Small screws sometimes fall on a machine's rotating dial and must not roll off into the mechanism. A rim round the dial keeps them on it and covers its edge.
- The dial is 486 mm in diameter and 10 mm thick. Its edge has eight M4 threads, evenly spaced at mid-thickness.
- Loose screws are M3 with heads 5.6 mm across.
- A fixed post stands 250 mm from the axis; screw heads 2.2 mm high must pass it too.
- The table is 2 mm below the dial's underside.
- Operators reach over the rim at every load, so it may stand no more than 15 mm above the dial.
- The dial turns 90 degrees in 0.6 s and stops, so low inertia matters.
- The rim should be easy to see.
- 40 a year.

A strip 20 mm wide, flush with the dial's underside, stands 10 mm above its top. That is nearly twice a screw head's diameter, and still low enough to reach over.

At 2 mm thickness the outer radius is 245. With the screw heads it is 247.2, which leaves 2.8 mm to the post. 5052 aluminium rolls without cracking and adds little inertia at the dial's edge, where mass counts most. A ring turned from plate would waste nearly all of it. A laser-cut strip, rolled and painted in a bright colour, needs no tooling.

The ends are not welded. The open seam lets the ring spring over the dial, and the M4 screws draw it in until a gap of about 0.85 mm is left. The eight 4.5 mm holes are placed so that the seam falls midway between two of them, and both ends are held equally.

The part in CadQuery (millimetres):

```python
"""Guard ring. Its seam stays open, so that it springs over the dial and its screws draw it shut."""

import cadquery as cq

CLEAR = {3: 3.4, 4: 4.5, 5: 5.5, 6: 6.6, 8: 9, 10: 11, 12: 13}
DIAL_D = 486
DIAL_T = 10
RING_T = 2
RING_H = 20
RING_SCREWS = 8
RING_SEAM = 0.2


def rolled(radius, t, zs, angle):
    """A strip rolled about z, symmetric about +x."""
    return (
        cq.Workplane("XZ")
        .polyline([(radius, zs[0]), (radius + t, zs[0]), (radius + t, zs[1]), (radius, zs[1])])
        .close()
        .revolve(angle, (0, 0, 0), (0, 1, 0))
        .rotate((0, 0, 0), (0, 0, 1), -angle / 2)
    )


result = rolled(DIAL_D / 2, RING_T, (0, RING_H), 360 - RING_SEAM)

hole = (
    cq.Workplane("YZ", origin=(DIAL_D / 2 - 1, 0, DIAL_T / 2))
    .circle(CLEAR[4] / 2)
    .extrude(RING_T + 2)
)
for k in range(RING_SCREWS):
    result = result.cut(hole.rotate((0, 0, 0), (0, 0, 1), (180 + 360 * k) / RING_SCREWS))
```
